A glazed clock case has two hinged doors, each closed by a quarter turn of a small knob. This part sits behind the door on the knob's shank and carries the cross pin that catches behind the case post.

Depths are measured inward from the door's outer face, which is flush with the post's front.
- The door frame is 5 mm thick. The knob's shank comes through it and ends in a spigot 2.02 mm in diameter, from 5 to 8.5 mm deep.
- The post is 9 mm deep, and its side is 2.5 mm from the knob's axis.
- The catch is a 2 × 8 mm steel dowel, square to the axis. It must pass close behind the post.
- A wave washer under the knob pulls this part against the door's back with 15 N, and the friction keeps the knob where it is left.
- Indoor use; 800 a year.

The latch has to join knob and dowel, and rub on the door without wearing it. I turn it from C360 brass bar, tumbled and lacquered.

It is a plain sleeve 3.6 mm in diameter. That leaves 0.7 mm to the side of the post, and 0.8 mm of wall round a reamed 2 mm bore that presses onto the knob's spigot. Its front end is the face that the 15 N washer pulls against the door.

The dowel's hole is reamed to 1.98 mm for a press fit, 10.05 mm deep from the datum. The dowel's front then lies at 9.05 mm, just 0.05 mm behind the post, so the closed door hardly rattles. The hole also starts half a millimetre beyond the spigot's end, so the two don't meet. The sleeve runs on to 12.05 mm, which leaves 1 mm of metal behind the dowel. Overall it is 7.05 mm long.

The model, in CadQuery:

```python
"""Latch."""

import cadquery as cq

PIN_HOLE = 1.98
POST = 9
DOOR_BAR = 5
LATCH_D, LATCH_DEPTH = 3.6, POST + 1.05  # the knob turns a pin behind the post


def make_latch():
    latch = (
        cq.Workplane("XY", origin=(0, 0, -LATCH_DEPTH - 2))
        .circle(LATCH_D / 2)
        .circle(2 / 2)
        .extrude(LATCH_DEPTH + 2 - DOOR_BAR)
    )
    pin_hole = (
        cq.Workplane("YZ", origin=(0, 0, -LATCH_DEPTH))
        .circle(PIN_HOLE / 2)
        .extrude(LATCH_D, both=True)
    )
    return latch.cut(pin_hole)


result = make_latch()
```
